A motor controller sits in a sealed box on each flank of a tracked robot, inside the loop of the track. Design the box's upright wall.

Datum: the hull's flat outer face, at the box's middle; x outward, y to the rear.

- The hull face closes the box's inner side. It is 3 mm 5052 plate.
- The lower edge is level with the hull's belly. The upper edge is 38 mm higher, where a lid seals on a flat rim set inside the wall. A floor plate closes the bottom.
- The controller is 44 mm across and 80 mm long over its feet, centred at x = 40; its leads leave at the front end and need room to turn.
- The suspension leaves y = -100 to 88 free; the track's outer edge is at x = 87.
- 1 m of water, mud and stones.
- Two per robot, 200 a year.

Every joint in a sealed box is a weld that can leak, so I make three sides from one strip. It is laser cut from 1.5 mm 5052-H32 and bent twice to a U. That leaves upright seams only where its two legs meet the hull.

The U stands 76 mm out and is 168 mm long. It stays 11 mm inside the track's outer edge and 4 mm clear of the suspension behind. The controller's feet take 80 mm of the length, so its leads have 42 mm in front to turn.

The inner bend radius is 2 mm, which this sheet takes cold; floor and rim are cut to the same corner.

Water at 1 m presses with 9.8 kPa on a panel 38 mm high, held at top and bottom: 0.75 × 0.0098 × (38 / 1.5)² = 4.7 MPa. Strength is no issue. The thickness is there for welding and for stones.

The part in CadQuery (millimetres):

```python
"""Box wall."""

import cadquery as cq

HULL_A = 123
BELLY_Z = 96
SKIN = 1.5
BEND_R = 2
BOX_A = 199
BOX_LENGTH = 168
BOX_TOP = 134
BOX_WIDTH = BOX_A - HULL_A

inside = (
    cq.Workplane("XY")
    .box(BOX_WIDTH - SKIN, BOX_LENGTH - 2 * SKIN, BOX_TOP - BELLY_Z, centered=(False, True, False))
    .edges("|Z and >X")
    .fillet(BEND_R)
)

wall = (
    cq.Workplane("XY")
    .box(BOX_WIDTH, BOX_LENGTH, BOX_TOP - BELLY_Z, centered=(False, True, False))
    .edges("|Z and >X")
    .fillet(BEND_R + SKIN)
    .cut(inside)
)

result = wall
```
